This part closes the bottom of the source pot in an ultra-high vacuum evaporator, and carries what stands in the pot.

Positions count from the centre of its upper face; angles run anticlockwise seen from above.

- A shell of 416 mm outside diameter stands on its rim.
- Two effusion cells enter from below through 38.1 mm tubes, at 110° and 160°. Their axes tilt 10° and must meet the wafer's centre, 674 mm above, within 0.5°.
- Each cell's shutter has a 19.05 mm tube parallel to the cell's, 58 mm further out.
- Gun posts and a partition stand on the upper face.
- A 24 mm jack spindle hangs under the centre; it carries the 72 kg pot when lowered.
- An earth strap needs an M6 screw underneath, 170 mm out at 210°, reaching 10 mm in.
- Vacuum above, atmosphere below; baked at 150 °C. Five a year.

The atmosphere pushes up on this plate with 0.101 × π/4 × 416² = 13.7 kN. At 19 mm thick, a solid disc sees 1.24 × 0.101 × (208 / 19)² = 15 MPa. The holes may double that locally, which 304L still carries easily.

The thickness also keeps the blind holes blind. The M6 hole is 13 mm deep and leaves 6 mm of steel under the vacuum, where a 12.7 mm plate would be pierced. The spindle's socket, 24.2 mm across and 4 mm deep, centres the spindle for its weld and leaves 15 mm.

The disc is turned from plate to 416 mm, flush with the shell. The four ports are then bored on the slant by a five-axis mill, 38.3 mm for the cells and 19.15 mm for their shutters. The bores set the 10° tilt, but 0.2 mm of play over 19 mm still allows 0.6°, so the cells' tubes are checked for angle before welding. The floor is electropolished with the pot.

The part in FreeCAD (millimetres):

```python
"""Pot floor. The origin is the centre of its underside and z points up; the brief's datum, the upper face, lies at z = 19."""

import FreeCAD as App
import Part
from FreeCAD import Vector
from math import cos, radians, sin

# land, socket
CF = {
    "CF16": (4, 19.15),
    "CF40": (6, 38.3),
}
CHAMBER_D = 416
PLATE = 19
FLOOR_Z = 530
WAFER_Z = 1204
CELL_AZIMUTHS = (110, 160)
CELL_TILT = 10
CELL_THROW = 520
CELL_L = 250
CELL_SHUTTER_OFF = 58


def polar(r, angle):
    return r * cos(radians(angle)), r * sin(radians(angle))


def aim(azimuth, r, z, rise=0):
    """A port's sealing face: z looks out of the vessel, x is level."""
    out = Vector(*polar(cos(radians(rise)), azimuth), sin(radians(rise)))
    level = Vector(*polar(1, azimuth + 90), 0)
    return App.Placement(Vector(*polar(r, azimuth), z), App.Rotation(level, out.cross(level), out, "ZXY"))


CELL_FACES = [
    aim(
        a,
        (CELL_THROW + CELL_L) * sin(radians(CELL_TILT)),
        WAFER_Z - (CELL_THROW + CELL_L) * cos(radians(CELL_TILT)),
        CELL_TILT - 90,
    )
    for a in CELL_AZIMUTHS
]
SHUTTER_SHIFT = App.Placement(Vector(0, CELL_SHUTTER_OFF, 0), App.Rotation())

# size, face, length
FLOOR_PORTS = [("CF40", face, 99) for face in CELL_FACES]
FLOOR_PORTS += [("CF16", face * SHUTTER_SHIFT, 74) for face in CELL_FACES]


def disc(d, z0, z1, at=(0, 0)):
    return Part.makeCylinder(d / 2, z1 - z0, Vector(*at, z0))


def port_holes(ports, own):
    """Bores for the ports' tubes, in a piece that stands at own."""
    holes = []
    for size, face, length in ports:
        land, socket = CF[size]
        inward = face.Rotation.multVec(Vector(0, 0, -1))
        holes.append(Part.makeCylinder(socket / 2, length + land + 2, face.Base - own, inward))
    return holes


JACK_D = 24
JACK_SOCKET = 4
POT_EARTH_AT = polar(170, -150)

floor = disc(CHAMBER_D, 0, PLATE)
for hole in port_holes(FLOOR_PORTS, Vector(0, 0, FLOOR_Z - PLATE)):
    floor = floor.cut(hole)
floor = floor.cut(disc(JACK_D + 0.2, 0, JACK_SOCKET))
floor = floor.cut(disc(6, 0, 13, POT_EARTH_AT))  # for the strap that returns the beams' current

result = floor
Part.show(result)
```
